Each side of a robot's wrist has a toothed belt running on a flat cheek. It needs a lid against wood dust, spray and blows from offcuts. There are two sides and 400 robots, so 800 lids a year.

The cheek's outline is a 112 mm arc about one pulley axis and a 74 mm arc about the other, 270 mm away, joined by hollow waists of 200 mm radius. The second side mirrors the first.

From the cheek's face, pulleys, shaft ends and a 60 mm tension roller stand 35 mm proud. Of the roller, only the hub reaches 35 mm; its 60 mm rim ends at 34 mm. With the belt tight, the roller's axis lies 155 mm from the smaller arc's axis toward the larger, and 14 mm to one side of the line through both. At the 74 mm end there is also a round flange of 55 mm radius, 10 mm proud. At the other end, on one side, a reducer of 76 mm radius stands 10 mm proud. M5 threads can be placed anywhere along the edge of the cheek. The joint is closed with sealant. The lid comes off only when a belt is changed.

Blows rule out thin plastic, and the waisted, domed shape is awkward in sheet. At 800 a year a sand casting in A356 needs only a pattern and one core.

The lid is symmetrical about the line through both axes, so one pattern and one drilling jig serve both sides. An 8 mm flange follows the cheek's outline. Twelve M5 screws sit 7 mm inside the edge, spread round it so that the sealant is pressed everywhere.

Inside the flange a hood with 4.5 mm walls rises to 45 mm, which leaves 5.5 mm over pulleys and shaft ends. Its wall begins 13 mm inside the outline and just passes the 55 mm flange at the narrow end. The sides taper for the mould, and the outer edge is rounded to 12 mm. A low dome rises over the larger end.

The roller has less room than the pulleys, and sets the hood's height. Under a hood of 42 mm its rim would pass the rounded inner corner by only 1.3 mm. A sand casting can be out by that much, and the roller would rub. At 45 mm it passes by 2.5 mm.

The 55 mm flange would have even less, 1.2 mm to the hood's inner wall as cast, and a lid whose casting is out by more would not go on. So the inside of the narrow end is also milled, to a radius of 56.5 mm about the smaller arc's axis and 11 mm deep, in the same clamping as the joint face there. That leaves 1.5 mm, however the casting comes out.

The joint face is milled in two halves, each while the other is screwed down.

The part in CadQuery (millimetres):

```python
"""Wrist cover. The joint face lies at y = 0 and the hood rises toward +y; the axis of the 112 mm arc runs through the origin."""

import math
import cadquery as cq

CLEAR = {4: 4.5, 5: 5.5, 6: 6.6, 8: 9, 10: 11, 12: 13.5, 16: 17.5, 20: 22, 24: 26}
STOCK = 4


def polar(r, angle, about=(0, 0)):
    return about[0] + r * math.cos(math.radians(angle)), about[1] + r * math.sin(math.radians(angle))


APEX_X = -270
CHEEK_R = 112
CHEEK_END_R = 74
WAIST_R = 200
WAIST_ANGLE = math.degrees(math.acos((APEX_X ** 2 + (CHEEK_R + WAIST_R) ** 2 - (CHEEK_END_R + WAIST_R) ** 2) / (2 * APEX_X * (CHEEK_R + WAIST_R))))
WAIST = polar(CHEEK_R + WAIST_R, WAIST_ANGLE)
COVER_T, COVER_H, COVER_DOME, COVER_WALL = 8, 45, 62, 4.5  # at this height the hood's inner corner clears the tension roller's rim by 2.5
COVER_SCREWS = [(x, side * z) for side in (1, -1) for x, z in (*(polar(CHEEK_R - 7, a) for a in (23, 69, 115)), polar(WAIST_R + 7, -84, WAIST), *(polar(CHEEK_END_R - 7, a, (APEX_X, 0)) for a in (75, 145)))]


def cheek(y, inset=0):
    """The outline of a cheek: arcs about the two pulley axes, joined by a hollow waist on each side."""
    a = math.degrees(math.atan2(WAIST[1], WAIST[0] - APEX_X))
    front_r, rear_r = CHEEK_R - inset, CHEEK_END_R - inset
    waist_z = WAIST[1] - WAIST_R - inset
    return (
        cq.Workplane("XZ", origin=(0, y, 0))
        .moveTo(*polar(front_r, -WAIST_ANGLE))
        .threePointArc((front_r, 0), polar(front_r, WAIST_ANGLE))
        .threePointArc((WAIST[0], waist_z), polar(rear_r, a, (APEX_X, 0)))
        .threePointArc((APEX_X - rear_r, 0), polar(rear_r, -a, (APEX_X, 0)))
        .threePointArc((WAIST[0], -waist_z), polar(front_r, -WAIST_ANGLE))
        .close()
        .val()
    )


def cover_bulge(wall=0, start=1):
    hood = cq.Solid.makeLoft([cheek(start, 13 + wall - 0.03 * (1 - start)), cheek(COVER_H - wall, 14.2 + wall)], True)
    bulge = cq.Workplane(obj=hood).faces(">Y").edges().fillet(12 - wall)

    # the dome over the larger end
    top, base, rim = COVER_DOME - wall, COVER_H - wall - 2, 84 - wall
    r = (rim ** 2 + (top - base) ** 2) / (2 * (top - base))
    half = math.asin(rim / r) / 2
    dome = (
        cq.Workplane("XY")
        .moveTo(0, top)
        .lineTo(0, base)
        .lineTo(rim, base)
        .threePointArc((r * math.sin(half), top - r * (1 - math.cos(half))), (0, top))
        .close()
        .revolve(360, (0, 0, 0), (0, 1, 0))
    )
    return bulge.union(dome)


cover = (
    cq.Workplane(obj=cq.Solid.makeLoft([cheek(-3), cheek(COVER_T, 0.4)], True))
    .union(cover_bulge())
    .cut(cover_bulge(COVER_WALL, -5))
)

# joint face
cover = cover.cut(cq.Workplane("XZ", origin=(-115, 0, 0)).rect(500, 240).extrude(STOCK + 1))

# narrow end: it clears the round flange there by 1.5
cover = cover.cut(cq.Workplane("XZ", origin=(APEX_X, 0, 0)).circle(113 / 2).extrude(-11))

# gate
cover = cover.cut(cq.Workplane("XZ", origin=(CHEEK_R + 12.5, COVER_T + 1, 0)).rect(30, 80).extrude(14))

# screws
cover = cover.cut(cq.Workplane("XZ").pushPoints(COVER_SCREWS).circle(CLEAR[5] / 2).extrude(-(COVER_T + 0.5)))

result = cover
```
